Behind the core of an injection mould is a hollow space 105 mm high, bridged by a steel floor that may bend only 0.05 mm. Two pillars in this space hold the floor up.

- Each stands on a flat bottom plate and meets the flat underside of the floor. Ground spacers, 105 mm high, set the distance at the sides, and strong screws pull the whole stack together.
- The pillar must take load before the floor has sagged.
- Two ejector plates move up and down past it, with 74 mm holes around it. They must not touch it.
- An M12 × 35 cap screw comes up through the bottom plate on the pillar's axis and stands 18 mm above it.
- The load is up to 420 kN on each pillar.
- 200 a year.

I fill the hole as far as is safe: 70 mm diameter leaves 2 mm all round. After chamfers and the screw hole, the end face is about 3,470 mm², so 420 kN gives 121 MPa. C45 takes that without hardening.

Height is the important size. A pillar exactly as high as the spacers would start to carry only as the floor sagged. This one is 105.04 mm, so tightening the stack preloads it against the floor.

It is turned from bar, and both ends are ground to hold that 0.04 mm. Chamfers of 1 mm keep burrs off the bearing faces.

The screw only keeps the pillar in place. A blind M12 thread 24 mm deep in the lower end accepts its 18 mm with room to spare. The upper end stays whole.

The part in FreeCAD (millimetres):

```python
"""Support pillar."""

import FreeCAD as App
import Part
from FreeCAD import Vector

SPACER_H = 105
G_QUARTER = 13.16  # ISO 228 G1/4
PITCH = {6: 1, 8: 1.25, 10: 1.5, 12: 1.75, 16: 2, 20: 2.5, G_QUARTER: 1.337}
BREAK = 1
SUPPORT_D = 70
PRELOAD = 0.04  # the supports stand so much higher than the spacers
SUPPORT_L = SPACER_H + PRELOAD
SUPPORT_TAP = (12, 24)


def core_d(size):
    return round(size - PITCH[size], 1)


def mouth_d(size):
    return 14 if size == G_QUARTER else round(1.2 * size, 1)


def tapped(size, depth, run_out=3):
    """A countersunk thread up from the origin: blind and drilled run_out pitches deeper."""
    thread = Part.makeCylinder(size / 2, depth)
    mouth = Part.makeCone(mouth_d(size) / 2, size / 2, (mouth_d(size) - size) / 2)
    core = Part.makeCylinder(core_d(size) / 2, depth + run_out * PITCH[size])
    return thread.multiFuse([mouth, core]).removeSplitter()


part = Part.makeCylinder(SUPPORT_D / 2, SUPPORT_L)
rims = [edge for edge in part.Edges if isinstance(edge.Curve, Part.Circle)]
part = part.makeChamfer(BREAK, rims)
part = part.cut(tapped(*SUPPORT_TAP))

result = part.removeSplitter()
Part.show(result)
```
